- A mower deck can be pushed upward by the ground. This piece ends that movement; one stands at each side, 300 a year.
- Datum: the flat underside of a frame cross tube, 40 mm wide fore and aft.
- With the deck fully raised, the top of its steel rib lies 81 mm below the datum. The rib is 20 mm wide and runs fore and aft, directly below.
- A plastic buffer 4 mm thick goes on the lower end, and 2 mm of air must remain with the deck raised.
- Worst case: the machine grounds on its deck and 2,400 N comes up through one stop.
- Wet clippings fly about here.

81 mm less 4 mm of buffer and 2 mm of air leaves a stop 75 mm long. It only has to stand compression, but it also needs a broad foot, because the rib below is narrow and may arrive a little off line.

So I take 40 × 20 × 2 mm S235 tube, sawn square, with the 40 mm side across the machine. The 20 mm rib can then miss the middle by 8 mm and still land fully. The 20 mm side fits well inside the width of the cross tube, which leaves room for a weld all round.

The wall's area is about 214 mm², so 2,400 N gives 11 MPa. The open end takes a ribbed push-in plug as its buffer, which also keeps clippings out.

CAD program (build123d, mm):

```python
"""Deck stop. z = 0 is its open lower end; its top, at z = 75, is welded to the underside of the cross tube."""

from build123d import *

UP = (0, 0, 1)
TUBE = 40
FRAME_TOP = 373
THIN_WALL = 2
DECK_TOP = 212
RIB_W = 20
RIB_H = 40
RIB_TOP = DECK_TOP + RIB_H
STOP_GAP = 2
PLUG_HEAD = 4


def box_section(w, h, wall):
    with BuildSketch() as section:
        RectangleRounded(w, h, 2 * wall)
        RectangleRounded(w - 2 * wall, h - 2 * wall, wall, mode=Mode.SUBTRACT)
    return section.sketch


with BuildPart() as stop:
    extrude(box_section(RIB_H, RIB_W, THIN_WALL), amount=FRAME_TOP - TUBE - RIB_TOP - STOP_GAP - PLUG_HEAD, dir=UP)

result = stop.part
```
